A press brake's oil tank is built in between its two uprights and also ties them together at the top. We need its front wall, 300 a year.

Datum: middle of the wall's lower edge, z up.

- The uprights stand 2700 mm apart. The tank's floor is level with z 0, and its rim rests on the wall at z 381.
- Two fill pipes, 42.4 mm outside, pass through at x ±1224, z 240.
- A return pipe of 25 mm enters at x 5, z 332.5. It ends flush with the wall's outside, where the valve block's pad covers it.
- Two threaded bosses with 18 mm spigots sit at x ±1209, z 150.
- The tank holds 220 L of mineral oil, which stands to about z 295. Nothing may seep out.
- Mounting pads for a 44 kg valve block and a 6 kg motor are fixed to the outside for good.

A flat plate, 2700 x 381 mm, fills the space between uprights, floor and rim. It is S235, because its neighbours are welded to it, and one laser cut gives the outline and all five holes. It needs no folds.

The oil doesn't decide the thickness. At the bottom it presses with 870 x 9.81 x 0.29 = 2500 Pa, which bends a 7.94 mm wall, held at floor and rim, by less than 5 N/mm2. The plate also has to carry the valve block and tie the uprights.

The holes for return pipe and spigots are 0.4 mm larger than these: 25.4 and 18.4 mm. Return pipe and spigots slip in by hand and the gap is small enough to weld shut. The fill pipes need more room: ordinary 42.4 mm pipe can measure up to 42.9 mm, 0.1 mm more than a hole of 42.8 mm. Their two holes are therefore 43.2 mm, and the weld still closes the gap. Four of the holes lie below the oil's surface, so these welds must run all round. The return pipe is welded from inside, so that the pad lies flat over its end.

The wall has no bolt holes that could leak, as valve block and motor are bolted to pads of their own. But returning oil can creep behind the valve block's pad. The seam round this pad must therefore be closed, and the block's four bolts, whose holes reach the wall, go in with thread sealant.

The part in build123d (millimetres):

```python
"""Tank front wall. Its lower edge lies at z 1825, its outside at y 0."""

from build123d import *

X, Y, Z = Vector(1, 0, 0), Vector(0, 1, 0), Vector(0, 0, 1)
SIDES = (-1, 1)
G14 = 13.16
G12 = 20.96
G34 = 26.44
INNER = 1350  # half the distance between the uprights
SIDE_T = 38.1
CYL_X = INNER + SIDE_T / 2
TANK_Z = (1825, 2206)
TANK_T = 7.94
BOSS_SIZES = {G14: (26, 18), G12: (50, 34), G34: (48, 38)}
FILL_PIPE = (42.4, 3.2)
RETURN_PIPE = (25, 2)
RETURN = (5, 2157.5)
BARREL = 210
CYL_FACE = CYL_X - BARREL / 2  # the face toward the ram
ROD_RELIEF_L = 45
ROD_RELIEF_Z = 1975
PREFILL_T = 80
FILL_Z = 2065
PREFILL_X = CYL_FACE - PREFILL_T / 2
PILOT_LINE = (10, 1.5)
RELIEF_PIPE_X = CYL_FACE - ROD_RELIEF_L - PILOT_LINE[0]


def at(point, z=Z, x=None):
    """A place whose own z, and x if given, point these ways."""
    z = Vector(z)
    return Location(Plane(origin=point, x_dir=(X if abs(z.X) < 0.9 else Y) if x is None else x, z_dir=z))


def span(size):
    return -size / 2, size / 2


def block(xs, ys, zs, mode=Mode.ADD):
    with Locations((sum(xs) / 2, sum(ys) / 2, sum(zs) / 2)):
        Box(abs(xs[1] - xs[0]), abs(ys[1] - ys[0]), abs(zs[1] - zs[0]), mode=mode)


def boss(points, way, d, length, mode=Mode.ADD):
    with Locations(*[at(p, way) for p in points]):
        Cylinder(d / 2, length, align=(Align.CENTER, Align.CENTER, Align.MIN), mode=mode)


def drill(points, way, d, depth):
    boss(points, way, d, depth, Mode.SUBTRACT)


def boss_hole(thread):
    return BOSS_SIZES[thread][1] + 0.4


with BuildPart() as wall:
    block(span(2 * INNER), (-TANK_T, 0), TANK_Z)
    drill([(s * PREFILL_X, 0, FILL_Z) for s in SIDES], -Y, FILL_PIPE[0] + 0.8, TANK_T)  # ordinary pipe may be 0.5 over its size
    drill([(RETURN[0], 0, RETURN[1])], -Y, RETURN_PIPE[0] + 0.4, TANK_T)
    drill([(s * RELIEF_PIPE_X, 0, ROD_RELIEF_Z) for s in SIDES], -Y, boss_hole(G14), TANK_T)

result = wall.part
```
